Rain must not enter a motor housing where its sheet cover laps a steel flange on the underside.

- The flange is 346 mm wide and 19 mm deep, measured from the bulkhead's outer face. Its outer edge is bent.
- The cover is 345 mm wide. It lies 1 mm off the flange, held there by the heads of four rivet nuts.
- Those heads are 9 mm across. They sit 12.5 mm from the outer face, at 50 and 150 mm to each side of the middle.
- Side seals end 20 mm from the outer face and must be met.
- The cover slides on in service, so the seal has to stay on the flange.
- Splash water, IP54. 400 a year.

The gap is fixed at 1 mm by the nut heads, so the seal has to be soft and thicker than that. I take self-adhesive closed-cell foam, 1.5 mm thick. The screws squeeze it by a third, and the adhesive keeps it on the flange when the cover slides.

It is a strip 345 x 15 mm, from 5 to 20 mm behind the bulkhead's outer face. The inner edge passes the flange by 1 mm and so touches the ends of the side seals.

The nut heads must stay bare, or the foam would set the gap in their place. Four 9.5 mm holes clear them by 0.25 mm all round, and 2.75 mm of foam remains on each side.

Laser cutting needs no die, which suits 400 strips a year.

The part in build123d (millimetres):

```python
"""Lower gasket.

The bulkhead's outer face lies at y = -168, and y runs from there into the housing.
z = 0 is the face toward the cover; the adhesive is on the upper face, toward the flange.
"""

from build123d import *

TRACK_X = 203
RAIL_W = 50
RAIL_IN = TRACK_X - RAIL_W / 2
WALL_T = 5
NOSE_LEN = 168
BULKHEAD_FLANGE = 19
LAP_T = 1.5
LAP_FROM = 5
LAP_NUT_D = 9
COVER_W = 2 * (RAIL_IN - WALL_T) - 1
COVER_SCREWS, COVER_SCREW_AT = [-150, -50, 50, 150], 155.5
TRAY_SCREWS = [(x, down) for x in (-122, -49, 49, 122) for down in (31, 61)]
NOTCH_X, NOTCH_W, NOTCH_AT, NOTCH_LAP = 3, 55, 118, 7  # the cover's notch round two cable glands, on its upper side; only the upper gasket follows it
CLEAR = {3: 3.4, 4: 4.5, 5: 5.5, 6: 6.6, 8: 9, 10: 10.5}  # clearance holes
GLAND_TONGUE = NOTCH_W + 2 * NOTCH_LAP, NOSE_LEN - NOTCH_AT + NOTCH_LAP  # width, and length from the bulkhead's outer face


def cover_openings():
    """In the cover's upper side; not used for this gasket."""
    with BuildSketch(mode=Mode.PRIVATE) as openings:
        with Locations(*[(x, -down) for x, down in TRAY_SCREWS]):
            Circle(CLEAR[3] / 2)
        with Locations(*[(x, -COVER_SCREW_AT) for x in COVER_SCREWS]):
            Circle(CLEAR[4] / 2)
        with Locations((NOTCH_X, -NOTCH_AT)):
            RectangleRounded(NOTCH_W, NOSE_LEN, 8, align=(Align.CENTER, Align.MAX))
    return openings.sketch


notched = False

with BuildPart() as gasket:  # at its free thickness; it meets the ends of the side seals
    with BuildSketch():
        with Locations((0, LAP_FROM - NOSE_LEN)):
            Rectangle(COVER_W, BULKHEAD_FLANGE + 1 - LAP_FROM, align=(Align.CENTER, Align.MIN))
        if notched:  # the upper gasket runs round the glands with the cover's edge
            with Locations((NOTCH_X, GLAND_TONGUE[1] - NOSE_LEN)):
                RectangleRounded(GLAND_TONGUE[0], GLAND_TONGUE[1] - LAP_FROM, 6, align=(Align.CENTER, Align.MAX))
            add(cover_openings(), mode=Mode.SUBTRACT)
        with Locations(*[(x, -COVER_SCREW_AT) for x in COVER_SCREWS]):
            Circle(LAP_NUT_D / 2 + 0.25, mode=Mode.SUBTRACT)
    extrude(amount=LAP_T)

result = gasket.part
```
